- Needed: the plain pivot on the undriven side of a drone's tilting camera, which is also the way out for its wires.
- Datum: the camera's middle; distances run outward along the tilt axis, in mm.
- Camera housing (ABS): a bore of 8.8 through a wall from 14.2 to 15.3, in the end of a drum 16.6 across. It swings through 105°.
- Fixed support: a wall from 18.3 to 19.4 with a square hole, 8.6 across, corner radii 2.0. The pivot must not turn or rock in it.
- Through the middle: seven leads, fitted with plugs up to 5.2 x 2.2 in section.
- Load: about 4 N sideways in a drop; almost nothing in flight.
- No grease, no upkeep, dry air.
- The gap between drum and support is in plain view.
- 100,000 a year.

The plug decides the bore: 5.2 x 2.2 mm has a diagonal of 5.65 mm, so I make it 6.4 mm, about 6.3 at its narrowest. That leaves a wall of about 1.1 mm in a spigot of 8.6 mm, which runs in the camera's 8.8 mm bore with 0.1 mm all round.

Acetal slides on ABS without grease and injection moulds cleanly. Pressure is no concern: 4 N on 8.6 x 1.1 mm is 0.4 MPa.

A 16.6 mm disc matches the drum and fills the gap in view. It stands 0.3 mm off the drum, so the drum does not drag on it. The support holds the disc still, so the 0.15 mm between those two is only room for tolerance; pressed right home, the disc stands 0.45 mm off the drum. It is recessed behind its rim, which avoids a thick section.

Outside the disc is a hollow square key, 8.68 mm across. It presses 0.08 mm oversize into the support's hole and carries on to 21.2 mm, through the whole wall. A 0.3 mm chamfer starts it in the hole.

CAD program (FreeCAD, mm):

```python
"""Hollow trunnion. It passes the leads of camera and servo with their plugs on."""

import math
import FreeCAD as App
import Part
from FreeCAD import Vector

WALL = 1.2
HOLLOW_D = 8.6
HOLLOW_BORE = 6.4
TRUNNION_END = 13.2
DISC_KEY, KEY_R, KEY_END, PRESS = 8.6, 2.0, 21.2, 0.08  # PRESS: by so much the key is larger across than its hole
DRUM_D = 16.6
DISC_IN = 15.6
CHEEK_IN = 18.3


def slope(angle):
    return math.tan(math.radians(angle))


def ribbed_disc(spigot):
    """Its hollow square key is pressed into a cheek; the camera turns on its spigot. Along z from the camera's middle."""
    r, back, floor, half = DRUM_D / 2, CHEEK_IN - 0.15, DISC_IN + WALL, (DISC_KEY + PRESS) / 2
    points = [(0, TRUNNION_END), (spigot / 2 - 0.3, TRUNNION_END), (spigot / 2, TRUNNION_END + 0.3), (spigot / 2, DISC_IN), (r - 0.9, DISC_IN), (r - 0.8, DISC_IN + 0.5),
              (r - 0.3, DISC_IN + 0.5), (r, DISC_IN + 0.9), (r, back - 0.5), (r - 0.5, back), (r - 1.8, back), (r - 1.9, floor), (0, floor)]
    profile = Part.makePolygon([Vector(x, 0, z) for x, z in points + points[:1]])
    disc = Part.Face(profile).revolve(Vector(0, 0, 0), Vector(0, 0, 1), 360)

    key = Part.makeBox(2 * half, 2 * half, KEY_END - floor, Vector(-half, -half, floor))
    key = key.makeFillet(KEY_R + PRESS, [e for e in key.Edges if e.BoundBox.ZLength > 1])
    key = key.makeChamfer(0.3, [e for e in key.Edges if e.CenterOfMass.z > KEY_END - 0.01])
    disc = disc.fuse(key).removeSplitter()

    # the bore widens toward the key's end
    start, end = TRUNNION_END - 1, KEY_END + 1
    bore = Part.makeCone(HOLLOW_BORE / 2 - (floor - start) * slope(0.5), HOLLOW_BORE / 2 + (end - floor) * slope(0.5),
                         end - start, Vector(0, 0, start))
    return disc.cut(bore)


result = ribbed_disc(HOLLOW_D)
Part.show(result)
```
